- Coolant connection through the rear panel of a laboratory chiller. Two per unit, 4,000 a year.
- Outside: the user's hose has a GL14 cap nut (DIN 168, 13.8 x 2.5 mm), tightened by hand with about 0.5 N m. The port must not turn with it.
- Datum: the panel's outer face; outward is positive. The panel is 1.5 mm thick.
- A plastic bush sits in the panel. It has a hexagonal pocket, 17.2 mm across flats, from 1.5 to 4 mm, and a 14.2 mm bore from there to -1.4 mm. The port goes in from outside.
- Behind the panel follow a 2 mm nylon washer with 14.4 mm bore and an M14 x 1 nut, 7 mm thick.
- Inside: silicone hose, 8 x 12 mm, with an ear clamp. It ends at -14.5 mm.
- 2.5 L/min of water-glycol, -10 to 25 °C, 0.6 bar.

Hexagon bar of 17 mm across flats suits this part: a 3 mm collar keeps the bar's flats and locks in the bush, and everything else is turned. No flats need milling. Stainless 304 withstands the coolant and years of hose changes.

Outside are 10 mm of GL14 thread, four turns. The groove is 0.85 mm deep, and a relief of 11.6 mm behind it lies below the 12.1 mm root, so the tool runs out freely. Crest and root are flat where DIN 168 has them round, which must be tested with cap nuts.

Inward, a plain 14 mm journal, 3 mm long, centres the port in the bush. A 12 mm relief lies under the washer, so the M14 x 1 thread is complete where the nut starts.

The barb is 9.4 mm across, so washer and nut pass over it. A 12.6 mm shoulder stops the hose 4 mm behind the nut.

The 6 mm bore carries 2.5 L/min at 1.5 m/s and leaves 1 mm of wall in the barb's spigot.

The model, in build123d:

```python
"""Port. Bulkhead fitting: GL14 (DIN 168) outside; a hexagon and a journal for its bush, M14 x 1 and a barb inside.
z points outward from the collar's seat in the bush, which lies 1.5 mm outside the panel's outer face."""

from math import radians, tan
from build123d import *

DEPTH = 380
THIN = 1
REAR_OUT = DEPTH - THIN
PORT_FLATS = 17
GL14 = 13.8
GL14_PITCH = 2.5
GL_DEPTH, GL_ROOT, GL_ANGLE = 0.34, 0.9, 60    # DIN 168: depth in pitches, width of the root, angle of the flanks
PORT_THREAD = 14
BUSH_T = 1.5
PORT_Y = REAR_OUT + BUSH_T
BARB_L = 18
BORE = 6
PORT_BARB_Y = PORT_Y - 16


def turned(profile, mode=Mode.ADD):
    """Revolves a closed profile of (radius, z) about z; a third number rounds that corner."""
    with BuildSketch(Plane.XZ) as section:
        Polygon(*[p[:2] for p in profile], align=None)
        for r, z, radius in (p for p in profile if len(p) == 3):
            fillet(section.vertices().sort_by_distance((r, z))[0], radius)
    revolve(section.sketch, axis=Axis.Z, mode=mode)


def barb(z, way=1):
    """Outline of a barb for 8 mm hose, from its root at z to its tip."""
    return [(r, z + way * h) for r, h in ((4, 0), (4, BARB_L - 7), (4.7, BARB_L - 5), (3.9, BARB_L))]


PORT_INSIDE = [(10, 0), (PORT_THREAD / 2, 0), (PORT_THREAD / 2, -3), (6, -3), (6, -5), (PORT_THREAD / 2, -5), (PORT_THREAD / 2, -13),
               (6.3, -13.7), (6.3, PORT_BARB_Y - PORT_Y), *barb(PORT_BARB_Y - PORT_Y, -1)]
PORT_OUTSIDE = [(10, 3), (5.8, 3), (5.8, 7), (GL14 / 2, 7), (GL14 / 2, 17), (GL14 / 2 - 1, 18)]


def make_fitting(outline, bore):
    with BuildPart() as fitting:
        turned([(bore / 2, outline[0][1]), *outline, (bore / 2, outline[-1][1])])
    return fitting.part


root, flank = GL14 / 2 - GL_DEPTH * GL14_PITCH, tan(radians(GL_ANGLE / 2))
with BuildPart() as groove:
    with BuildSketch(Plane.XZ):     # the round form of DIN 168 has a flat root and crest here
        Polygon(*[(root + h, s * (GL_ROOT / 2 + h * flank)) for h, s in ((0, -1), (1, -1), (1, 1), (0, 1))], align=None)
    with BuildLine() as way:
        Helix(GL14_PITCH, GL14_PITCH, root)
    sweep(path=way.wire(), is_frenet=True)
with BuildPart() as port:
    add(make_fitting(PORT_INSIDE[::-1] + PORT_OUTSIDE, BORE))
    with BuildSketch():
        RegularPolygon(PORT_FLATS / 2, 6, major_radius=False)
    extrude(amount=40, both=True, mode=Mode.INTERSECT)
    for i in range(6):
        add(Pos(Z=PORT_OUTSIDE[-1][1] - i * GL14_PITCH) * groove.part, mode=Mode.SUBTRACT)

result = port.part
```
